Background: a camera platform hangs between two side plates and tilts about a horizontal axis. This is the plate on the side without a motor. Measure from the tilt axis at the plate's inner face; y is toward the platform.
- Pivot pin: hexagonal head 11.11 mm across flats, corners turned to 12.2 mm, 2.4 mm thick, threaded 6-32 to 9 mm deep from the head end. The head must finish flush with the inner face, centred and unable to turn. The screw is 11.1 mm long.
- Platform: 6.35 mm thick, top face at y = 28.6 mm, with two 13.0 × 6.65 mm slots centred 16.65 mm either side of the middle. A countersunk tapping screw, ST2.9 × 13 mm (the twin of a No. 4), comes down between them.
- With the platform level, a No. 1 screwdriver, with a shank of up to 5 mm, must pass at 6.5 mm rearward, 13.5 up, and at 13.5 rearward, 6.5 up.
- Radial load at the pin: 37 N.
- Indoors, 500 per year.

The pin's head sets the main feature: a hexagonal pocket 2.4 mm deep and 11.25 mm across flats, which centres the head and stops it turning while its screw is tightened. The plate is routed from 6.35 mm ABS, so 3.95 mm remains under the screw's head and the screw reaches 7.2 mm into the pin. The pocket's corners have the cutter's 1.7 mm radius, which the turned corners of the head clear.

Two 12.7 mm tabs rise through the platform's slots and end flush with its face. Between them a 2.3 mm pilot, 8 mm deep, takes the platform's screw and leaves 2 mm of plastic on each side. Reliefs at the tab roots let the platform sit down on the shoulder between them.

The lower part is round, 45.7 mm across, and widens from a 37 mm neck to the tabs. Two 6 mm holes pass the screwdriver.

CAD program (build123d, mm):

```python
"""Idler cheek. The inner face, which is the sheet's smooth one, is up, at z = 6.35; rearward is -x."""

from math import cos, radians, sin, sqrt, tan
from build123d import *

SHEET = 6.35  # 6.03 to 6.67 as delivered; the shoulder and the platform's slots follow this size, so set it to each delivery
TAB_L = 12.7
LEAD_IN = 0.4  # chamfer on the tabs
RELIEF_D = 1.6  # clears the inside corner at a tab's root
RELIEF_IN = 0.5  # the relief's centre from both walls
INSIDE_R = 1.7  # routed inside corners
NO6_CLEAR = 3.9
NO4_PILOT = 2.3
EDGE_PILOT_DEPTH = 8
DRILL_POINT = 118
CASE_MID = 10  # the middle of the tilt servo's case, from the tilt axis
EAR_PITCH_L = 48.3
EAR_PITCH_W = 10
SLANT = 45  # of the tilt servo
STUB_HEAD_T = 2.4
POCKET_AF = 11.25  # in the idler cheek; it centres the head and keeps it from turning
CHEEK_D = 45.7
CHEEK_ACCESS_D = 6  # in the idler cheek, in line with the servo's upper screws when the platform is level
NECK_W, FLARE = 37, 41  # the cheek widens from its neck at this angle
TAB_FROM = 10.3
PLATFORM_UP = 28.6  # the platform's face above the tilt axis
SHOULDER = PLATFORM_UP - SHEET
SIDES = (-1, 1)
CORNERS = [(-1, -1), (1, -1), (1, 1), (-1, 1)]


def on_arm(along, across):
    """Rearward and up from the tilt axis, for a place on the servo: along it toward its motor end, and square to that, upward."""
    c, s = cos(radians(SLANT)), sin(radians(SLANT))
    return (-along * c - across * s, -along * s + across * c)


def relief_centres(corners):
    """corners: each inside corner's x and y, and the signs of the way into the open."""
    return [(x + i * RELIEF_IN, y + j * RELIEF_IN) for x, y, i, j in corners]


EAR_HOLES = [(CASE_MID + i * EAR_PITCH_L / 2, j * EAR_PITCH_W / 2) for i, j in CORNERS]
UPPER_ACCESS = [on_arm(x, y) for x, y in EAR_HOLES if x < 0]
CHEEK_ACCESS = [(-x, y) for x, y in UPPER_ACCESS]  # seen from the smooth face
CHEEK_ROOTS = [(i * TAB_FROM, SHOULDER, -i, 1) for i in SIDES]


def at_points(sketch, points):
    """The sketch's vertices at these places."""
    return [min(sketch.vertices(), key=lambda v: (Vector(v) - Vector(p)).length) for p in points]


def blind_hole(d, depth):
    """A drilled hole with its point, from z = 0 downward."""
    r = d / 2
    with BuildPart() as hole:
        with BuildSketch(Plane.XZ):
            Polygon((0, 0), (0, -depth - r / tan(radians(DRILL_POINT / 2))), (r, -depth), (r, 0), align=None)
        revolve(axis=Axis.Z)
    return hole.part


def edge_pilot():
    """For a No. 4 screw in a plate's edge."""
    return blind_hole(NO4_PILOT, EDGE_PILOT_DEPTH)


def cheek_outline():
    """The tilt axis is the origin."""
    edge, neck = TAB_FROM + TAB_L, sqrt(CHEEK_D**2 - NECK_W**2) / 2
    flared = neck + (edge - NECK_W / 2) / tan(radians(FLARE))
    half = [(NECK_W / 2, neck), (edge, flared), (edge, PLATFORM_UP), (TAB_FROM, PLATFORM_UP), (TAB_FROM, SHOULDER)]
    with BuildSketch() as outline:
        with BuildLine():
            Polyline(*half, *[(-x, y) for x, y in reversed(half)])
            ThreePointArc((-NECK_W / 2, neck), (0, -CHEEK_D / 2), (NECK_W / 2, neck))
        make_face()
        fillet(at_points(outline, [(i * NECK_W / 2, neck) for i in SIDES]), INSIDE_R)
        chamfer(outline.vertices().group_by(Axis.Y)[-1], LEAD_IN)
    return outline.sketch


def cheek_blank():
    with BuildPart() as cheek:
        extrude(cheek_outline(), SHEET, dir=(0, 0, 1))
        with Locations(*relief_centres(CHEEK_ROOTS)):
            Hole(RELIEF_D / 2)
        with Locations(Location((0, SHOULDER, SHEET / 2), (-90, 0, 0))):
            add(edge_pilot(), mode=Mode.SUBTRACT)
    return cheek.part


def stub_pocket():
    with BuildSketch() as pocket:
        RegularPolygon(POCKET_AF / 2, 6, major_radius=False)
        fillet(pocket.vertices(), INSIDE_R)
    return pocket.sketch


with BuildPart() as cheek:
    add(cheek_blank())
    with BuildSketch(Plane.XY.offset(SHEET)):
        add(stub_pocket())
    extrude(amount=-STUB_HEAD_T, mode=Mode.SUBTRACT)
    Hole(NO6_CLEAR / 2)
    with Locations(*CHEEK_ACCESS):
        Hole(CHEEK_ACCESS_D / 2)

result = cheek.part
```
